This is the axle of a small gear inside a pneumatic gripper; the gear rocks through 104 degrees at each stroke. 600 a year.

Lengths are from the outer face of the plug that closes the gear's pocket.

- Plug, aluminium: a 4 H7 hole from 0 to 5.6 mm, with a 0.3 mm chamfer at its inner end. The axle must stay fixed in it.
- Gear: an oil-soaked bronze bush, 4.0 mm bore, from 5.7 to 11.7 mm.
- Pocket floor, aluminium: a 4 H7 hole from 11.8 to 14.2 mm. The axle must slide in and out of it freely with the plug, and must not bottom before the plug seats.

If a jaw is blocked, the gear pushes the axle sideways with 326 N. The pocket is greased.

One end has to grip and the other has to slide, in holes of the same size, so the pin has two diameters. The first 5.3 mm is 4.025 mm, a press fit in the plug that stops at the hole's chamfer. The rest is 3.97 mm, which runs in the bush and slips into the floor.

The length is 14 mm. It enters the floor by 2.2 mm and stops 0.2 mm short of the bottom, so the plug always seats first.

Taking the 326 N as a point load in the middle of an 8 mm span gives 326 × 8 / 4 = 652 N mm. On a section of 6.1 mm³ that is about 107 MPa, low for the steel. Wear in the bush decides the material: stainless 420, turned, hardened and ground.

Both diameters are ground in one plunge, so they share an axis. Chamfers of 0.2 mm lead both ends in.

CAD program (build123d, mm):

```python
"""Pinion pin. The end that shows in the plug lies on z = 0."""

from build123d import *

DEPTH = 52
EDGE = 0.3  # chamfer at the inner end of the plug's hole
SHAFT_U = 17
PINION_W = 6
PINION_FLOAT = 0.1
PIN_NOMINAL = 4  # holes H7
PIN_D, PIN_L = PIN_NOMINAL - 0.03, 14  # runs in the bush and rests in the pocket's floor
PIN_HEAD_D, PIN_CHAMFER = PIN_NOMINAL + 0.025, 0.2  # the end that is pressed into the plug
PLUG_SINK = 0.3
PINION_DEPTH = DEPTH / 2 - SHAFT_U - PINION_W / 2
PLUG_L = PINION_DEPTH - PINION_FLOAT - PLUG_SINK
PIN_HEAD_L = PLUG_L - EDGE
DOWN = (Align.CENTER, Align.CENTER, Align.MAX)

with BuildPart() as pin:
    Cylinder(PIN_HEAD_D / 2, PIN_HEAD_L, align=DOWN)
    Cylinder(PIN_D / 2, PIN_L, align=DOWN)
    ends = pin.edges().filter_by(GeomType.CIRCLE).group_by(Axis.Z)
    chamfer(ends[0] + ends[-1], PIN_CHAMFER)

result = pin.part
```
